The puppy's face is a piece of its own, and it should glow evenly from lamps up to 21 mm behind it. The datum is the head's centre: x sideways, y backward, z up.

The head is a rounded body, 43.8 mm wide, with its front at y = -19.3. The face fills its front opening, whose edge at the head's seam, x = 0, lies 0.3 mm outside the line through (y, z) = (-6, 17.4), (-7.8, 1.8), (-4, 0.1), (-4, -9.2) and (-9.3, -15), with that line's corners rounded to 5, 1, 1.8, 3 and 1 mm, and leans 3° toward the cheeks. Inside each cheek the head has a 2 mm peg along x at y = -5.5, z = 3.6, free from x = 15.1 to 17.0. It is ABS like the head, and stands on a 3 mm boss that runs on to the cheek's wall at about x = 19.2. The head halves close over the face from both sides.

It needs a muzzle, a smile, places for printed eyes and a seat for a separate nose at z = -4.9. A touch foil sticks inside the muzzle. A child may pull the muzzle with 70 N. We need 100,000 a year.

Even light and a 70 N pull point to light-diffusing polycarbonate, injection moulded in a frosted cavity. The wall is 1.6 mm, and the inside follows head and muzzle, so it stays even outside the eyes and the nose's seat.

The muzzle is an ellipsoid that grows out of the head's own surface, hollow for the foil. The eyes are low ovals, about 8 mm across, which give the printing pad a defined edge. The smile is a groove 0.25 mm deep. The nose gets a pocket with a 1 mm wall round it and a hole in its floor.

Two tabs, 1.1 mm thick and 6 mm wide, reach back to the head's pegs. Their 3.2 mm holes slip on as the halves close, and then can't slip off. The pull acts 11.7 mm below the pegs, so the face tips until its upper rim bears on the head, about 11 mm from their axis, with 70 × 11.7 / 11 = 74 N. The tabs then carry up to 144 N, 72 N each. The section beside the hole, 2.8 × 1.1 mm, carries 23 MPa, well under polycarbonate's yield of about 60 MPa.

The head's 2 mm pegs don't stand this pull: 72 N at 3 mm from the cheek's wall bends their 3 mm bosses with about 80 MPa, and at 0.7 mm from the boss it bends the pegs themselves with about 64 MPa, while ABS yields near 45 MPa. So I ask the head's designer for pegs 3 mm thick to their ends, each with a 1 mm rib between x = 17.0 and the wall that runs 4 mm back from it, from y = -4 to 0, which brings them down to about 23 MPa. The face holds the 70 N only on these pegs, and mustn't be made before the head has them: on the 2 mm pegs it would also hang loose, by 0.6 mm a side. Its tabs are drawn for the new pegs: the holes clear them by 0.1 mm a side, and the width of 6 mm leaves 2.8 mm beside the hole. The holes lie across the mould's pull, so two slides form them. The rim takes the opening's 3° slope, with clearance.

The part in CadQuery (millimetres):

```python
"""Face."""

import math
import cadquery as cq

WALL = 1.6
ROUND_DRAFT = 1
SHUT_DRAFT = 3  # degrees, on a window's edge where the mould's halves shut on each other
PLAY = 0.1  # a side, between mouldings
RIB = 1.0
HEAD_FULLNESS = 2.15
HEAD_ROWS = ((23, 3), (21.6, -4.6, 10, 7.8), (18, -11.5, 15.2, 14.6), (12, -16.7, 19, 19.4), (6, -18.8, 20.3, 21.4), (0, -19.3, 20, 21.9),
             (-7, -18.2, 17, 20.3), (-11, -16, 12.6, 17.4), (-14.5, -11.8, 5.6, 11), (-16.2, -3.3))  # z, front, back, half width; the first and last are points (z, y)
FACE_EDGE = ((-34, 19, 0), (-6, 17.4, 5), (-7.8, 1.8, 1), (-4, 0.1, 1.8), (-4, -9.2, 3), (-9.3, -15, 1), (-9.3, -28, 0), (-34, -28, 0))  # y, z, radius, in the seam's plane
FACE_REACH = 31  # well past the cheeks
MUZZLE_AT, MUZZLE_SIZE = (0, -9.3, -8.1), (9.7, 14.7, 7.6)
EYE_AT, EYE_TURN, EYE_SIZE = (11.1, -15.9, 1.2), 27, (4.2, 1.5, 4.5)  # low ovals that carry the print
SMILE_Z, SMILE_W, SMILE_SAG, SMILE_DEPTH = -10.3, 3.6, 0.35, 0.25
NOSE_OUTLINE = ((0, 1.8), (1.6, 1.7), (2.7, 0.9), (2.4, -0.5), (1.3, -1.6), (0, -1.9))
NOSE_Z = -4.9
NOSE_SEAT_Y = -19.6
NOSE_PEG_D = 1.8
TAB_X, TAB_T, TAB_W, TAB_PEG, TAB_PEG_D = 15.7, 1.2, 6, (-5.5, 3.6), 3  # the face hangs on two pegs, which need this thickness and a rib each for a child's pull


def slope(degrees):
    return math.tan(math.radians(degrees))


def inset_ring(points, inset):
    """Points of the smooth closed outline through points (anticlockwise), set in by inset."""
    curve = cq.Edge.makeSpline([cq.Vector(*p) for p in points], periodic=True)
    ring = []
    for k in range(360):
        p, t = curve.positionAt(k / 360), curve.tangentAt(k / 360)
        ring.append(p + cq.Vector(-t.y, t.x) * inset)
    return ring


def side_view(rows):
    top, *middle, bottom = rows
    return ((top[1], top[0]), *((r[1], r[0]) for r in middle), (bottom[1], bottom[0]), *((r[2], r[0]) for r in middle[::-1]))


def front_view(rows):
    top, *middle, bottom = rows
    return ((0, top[0]), *((-r[3], r[0]) for r in middle), (0, bottom[0]), *((r[3], r[0]) for r in middle[::-1]))


def spans(ring, count):
    """Height, left and right edge of an outline, at levels that crowd toward its top and bottom."""
    low, high = min(p.y for p in ring), max(p.y for p in ring)
    for k in range(count):
        z = (high + low) / 2 + (high - low) / 2 * math.cos(math.radians(4 + 172 * k / (count - 1)))
        edges = [a.x + (b.x - a.x) * (z - a.y) / (b.y - a.y) for a, b in zip(ring, ring[1:] + ring[:1]) if (a.y < z) != (b.y < z)]
        yield z, min(edges), max(edges)


def skin(rows, fullness, inset=0, seam=180, count=19):
    """A smooth closed body, lofted through rows (z, front, back, half width) between a top and a bottom point (z, y).
    fullness: 2 gives elliptic sections, more gives squarer ones. seam: the angle at which the surface closes on itself."""
    turns = [math.radians(seam + 9 + 18 * k) for k in range(20)]
    unit = [cq.Vector(math.cos(t), math.sin(t)) * (abs(math.cos(t)) ** fullness + abs(math.sin(t)) ** fullness) ** (-1 / fullness) for t in turns]
    sections = []
    for (z, front, back), (_, _, half) in zip(spans(inset_ring(side_view(rows), inset), count), spans(inset_ring(front_view(rows), inset), count)):
        points = [cq.Vector(half * u.x, (front + back) / 2 + (back - front) / 2 * u.y, z) for u in unit]
        sections.append(cq.Wire.assembleEdges([cq.Edge.makeSpline(points, periodic=True, parameters=list(range(21)))]))
    return cq.Solid.makeLoft(sections)


def both_sides(half):
    """A symmetric outline from its right half, given from top to bottom."""
    return (half[0], *((-x, z) for x, z in half[1:-1]), *half[:0:-1])


def ellipsoid(x, y, z):
    """Its poles lie on the x axis and its seam at the back."""
    ball = cq.Solid.makeSphere(1, angleDegrees1=-90, angleDegrees2=90, angleDegrees3=360)
    return ball.transformGeometry(cq.Matrix([[0, 0, x, 0], [y, 0, 0, 0], [0, z, 0, 0], [0, 0, 0, 1]]))


def directions(points, k):
    """The directions in which a closed polygon comes to its corner k and leaves it."""
    return (points[k] - points[k - 1]).normalized(), (points[(k + 1) % len(points)] - points[k]).normalized()


def rounded_outline(plane, corners):
    """A polygon through corners (u, v, radius), of which the first is sharp."""
    points = [cq.Vector(u, v) for u, v, _ in corners]
    outline = plane.moveTo(points[0].x, points[0].y)
    for k in range(1, len(corners)):
        before, after = directions(points, k)
        radius = corners[k][2]
        reach = radius * before.cross(after).Length / (1 + before.dot(after))
        start, end = points[k] - before * reach, points[k] + after * reach
        outline = outline.lineTo(start.x, start.y)
        if radius:
            outline = outline.tangentArcPoint((end.x, end.y), relative=False)
    return outline.close().val()


def grown(corners, grow):
    """The corners (u, v, radius) of an anticlockwise rounded outline, moved out by grow."""
    points, moved = [cq.Vector(u, v) for u, v, _ in corners], []
    for k, (point, (*_, radius)) in enumerate(zip(points, corners)):
        before, after = directions(points, k)
        place = point + (before + after).cross(cq.Vector(0, 0, grow)) * (1 / (1 + before.dot(after)))
        moved.append((place.x, place.y, radius and radius + (grow if before.cross(after).z > 0 else -grow)))
    return moved


def head_skin(inset=0):
    return cq.Workplane(obj=skin(HEAD_ROWS, HEAD_FULLNESS, inset, 90))


def face_outline(x):
    """What the face takes of the head at x from the seam. It narrows toward the cheeks, so that the head's mould shuts on a slope."""
    return rounded_outline(cq.Workplane("YZ", origin=(x, 0, 0)), grown(FACE_EDGE[::-1], 2 * PLAY - x * slope(SHUT_DRAFT)))


def muzzle(inset):
    return ellipsoid(*(size - inset for size in MUZZLE_SIZE)).moved(cq.Location(MUZZLE_AT))


def face_block():
    """All that lies in front of the face's edge."""
    half = cq.Solid.makeLoft([face_outline(x) for x in (0, FACE_REACH)], True)
    return cq.Workplane(obj=half).mirror("YZ", union=True)


def nose_pocket(grow, length=8):
    """The nose's outline, grown all round, drawn forward from its seat with draft."""
    sections = []
    for run in (0, length):
        ring = inset_ring(both_sides(NOSE_OUTLINE), -(grow + PLAY + run * slope(ROUND_DRAFT)))[::15]
        plane = cq.Workplane("XZ", origin=(0, NOSE_SEAT_Y + grow - run, NOSE_Z))
        sections.append(plane.spline([(p.x, p.y) for p in ring], periodic=True, makeWire=True).val())
    return cq.Solid.makeLoft(sections, True)


def face_outside():
    """The solid form of the face, with muzzle, eyes, smile and the nose's seat."""
    eye = cq.Workplane(obj=ellipsoid(*EYE_SIZE).moved(cq.Location(EYE_AT, (0, 0, 1), EYE_TURN)))
    smile = (
        cq.Workplane("XZ", origin=(0, NOSE_SEAT_Y, 0))
        .moveTo(-SMILE_W / 2, SMILE_Z)
        .threePointArc((0, SMILE_Z - SMILE_SAG), (SMILE_W / 2, SMILE_Z))
        .offset2D(0.6 / 2)
        .extrude(6)
        .cut(muzzle(SMILE_DEPTH))
    )
    return (
        head_skin()
        .union(muzzle(0))
        .union(eye)
        .union(eye.mirror("YZ"))
        .cut(nose_pocket(0))
        .cut(smile)
    )


def face_room():
    """The hollow behind the face, with the nose's socket standing in it."""
    peg_hole = (
        cq.Workplane("XZ", origin=(0, NOSE_SEAT_Y, NOSE_Z))
        .circle(NOSE_PEG_D / 2 + PLAY)
        .extrude(-2 * RIB)
    )
    return head_skin(WALL).union(muzzle(WALL)).cut(nose_pocket(RIB)).union(peg_hole)


def face_tabs():
    y, z = TAB_PEG
    length = 14
    spread = 2 * length * slope(ROUND_DRAFT)
    return (
        cq.Workplane("XZ", origin=(TAB_X + TAB_T / 2, y + TAB_W / 2, z))
        .rect(TAB_T - PLAY, TAB_W)
        .workplane(offset=length)
        .rect(TAB_T - PLAY + spread, TAB_W + spread)
        .loft()
        .faces(">Y")
        .edges("<Z or >Z")
        .fillet(TAB_W / 2 - 0.5)
        .mirror("YZ", union=True)
        .intersect(head_skin(WALL / 2))
    )


face = face_outside().intersect(face_block()).cut(face_room())
# two tabs that hang on the head's pegs
face = face.union(face_tabs())
peg_holes = (
    cq.Workplane("YZ")
    .center(*TAB_PEG)
    .circle(TAB_PEG_D / 2 + PLAY)
    .extrude(TAB_X + TAB_T + PLAY, both=True)
)

result = face.cut(peg_holes)
```
